In a mower's belt drive, a double pulley turns on a fixed axle that is held at one end only. That leaves the other end free for changing belts. You are designing the axle.

Distances in mm from the bracket's face:
- Bracket: plate 10 thick with a bore of 25.2 and a flat face 68 across; reachable from behind.
- Pulley: two bearings 6205 (bore 25, inner ring 33.6 outside). Their outer faces are at 11 and 89.5. A spacer 48.5 long lies between their inner rings.
- The inner rings are clamped from the free end by an M10 screw and a 30 mm washer.
- Belts: one pulls forward at 27.5, the other rearward at 73. Each pulls up to 2.8 kN when the clutch slips.
- Nothing may stand out past the bearing's diameter at the free end.

Speed 3,600 rpm. Annual quantity: 300.

The two belts pull against each other, so the axle sees a couple: 2.8 kN × 45.5 mm = 127 N m. On a 25 mm journal with a 12 mm hole in its root that is about 87 MPa. C45 takes this easily, and the bearings' bore can stay the axle's size.

The joint to the bracket matters more. An 8 mm flange, 50 mm across, sits on the bracket's face. An M12 bolt from behind needs 127 / 0.025 = 5.1 kN of clamp to stop it tipping right over its rim, and 8 × 127 × 0.05 / (0.05² + 0.0252²) = 16.2 kN to keep the whole face shut, so that it doesn't work loose. In class 8.8 it gives about 40 kN. A 6 mm pilot centres it and stays inside the 10 mm plate, so the bolt's washer pulls on the bracket. That washer bridges the 25.2 bore: an ordinary M12 one, 24 across, would drop in, and a mild steel one 44 across and 4 thick dishes at about 21 kN. It must be 44 across and 8 thick.

A 33 mm collar ends at 11 and touches only the inner ring. The 24.99 mm journal ends at 89, half a millimetre short of the bearing, so the washer clamps the rings and not the axle. The axle is turned from a billet, tapped at both ends and plated.

The part in build123d (millimetres):

```python
"""Counter axle."""

import math
from build123d import *

SHAFT_BEARING = (25, 33.6, 52, 15)  # 6205-2RS
AXLE_D = 25
PULLEY_HALF = 16.5
ENGINE_BELT_Y = 145
ARM_BELT_Y = 99.5
COUNTER_Y, COUNTER_HALF = (ARM_BELT_Y + ENGINE_BELT_Y) / 2, (ENGINE_BELT_Y - ARM_BELT_Y) / 2 + PULLEY_HALF
COUNTER_SEAT_Y, COUNTER_PILOT = 72, 6


def rounded(points, radii, close=False):
    """Edges through the points, each corner rounded by its radius."""
    points, knots = [Vector(p) for p in points], []
    for k, (p, radius) in enumerate(zip(points, radii)):
        if not radius or not close and k in (0, len(points) - 1):
            knots.append((p, None, p))
            continue
        back, on = (points[k - 1] - p).normalized(), (points[(k + 1) % len(points)] - p).normalized()
        half = math.radians(back.get_angle(on)) / 2
        reach = radius / math.tan(half)
        knots.append((p + back * reach, p + (back + on).normalized() * (radius / math.sin(half) - radius), p + on * reach))
    edges = []
    for k, (start, middle, end) in enumerate(knots):
        if middle is not None:
            edges.append(Edge.make_three_point_arc(start, middle, end))
        if close or k < len(knots) - 1:
            edges.append(Edge.make_line(end, knots[(k + 1) % len(knots)][0]))
    return edges


def polygon(points, radius=0):
    return Face(Wire(rounded(points, radius if isinstance(radius, list) else [radius] * len(points), close=True)))


def pierce(diameter, points, along, reach=6):
    """Holes that run as far as reach to both sides of each point; from an end face, reach is their depth."""
    along = Vector(along)
    add([Solid.make_cylinder(diameter / 2, 2 * reach, Plane(Vector(p) - along * reach, z_dir=along)) for p in points], mode=Mode.SUBTRACT)


def stepped(start, outside, inside=(), edge=0.5):
    """Half section of a turned piece from z = start: steps (diameter, up to z) outside and inside, outer corners chamfered."""
    def stairs(steps):
        levels = [start, *(z for _, z in steps)]
        return [Vector(d / 2, 0, z) for k, (d, _) in enumerate(steps) for z in levels[k:k + 2]]

    corners, points = stairs(outside) + stairs(inside or [(0, outside[-1][1])])[::-1], []
    for k, p in enumerate(corners):
        back, on = corners[k - 1] - p, corners[(k + 1) % len(corners)] - p
        if p.X and back.cross(on).Y > 0 and min(back.length, on.length) > 2 * edge:
            points += [p + back.normalized() * edge, p + on.normalized() * edge]
        else:
            points.append(p)
    return polygon(points)


SHAFT_TAP_DEPTH = 34
COUNTER_AXLE_END = COUNTER_Y + COUNTER_HALF - 0.5 - COUNTER_SEAT_Y
drilled = True

shoulder = COUNTER_Y - COUNTER_HALF - COUNTER_SEAT_Y
with BuildPart() as axle:
    revolve(stepped(-COUNTER_PILOT, [(AXLE_D, 0), (50, shoulder - 3), (SHAFT_BEARING[1] - 0.6, shoulder), (AXLE_D - 0.01, COUNTER_AXLE_END)]), Axis.Z)
    for d, z in ((12, -COUNTER_PILOT), (10, COUNTER_AXLE_END)) if drilled else ():
        pierce(d, [(0, 0, z)], (0, 0, 1), SHAFT_TAP_DEPTH)

result = axle.part
```
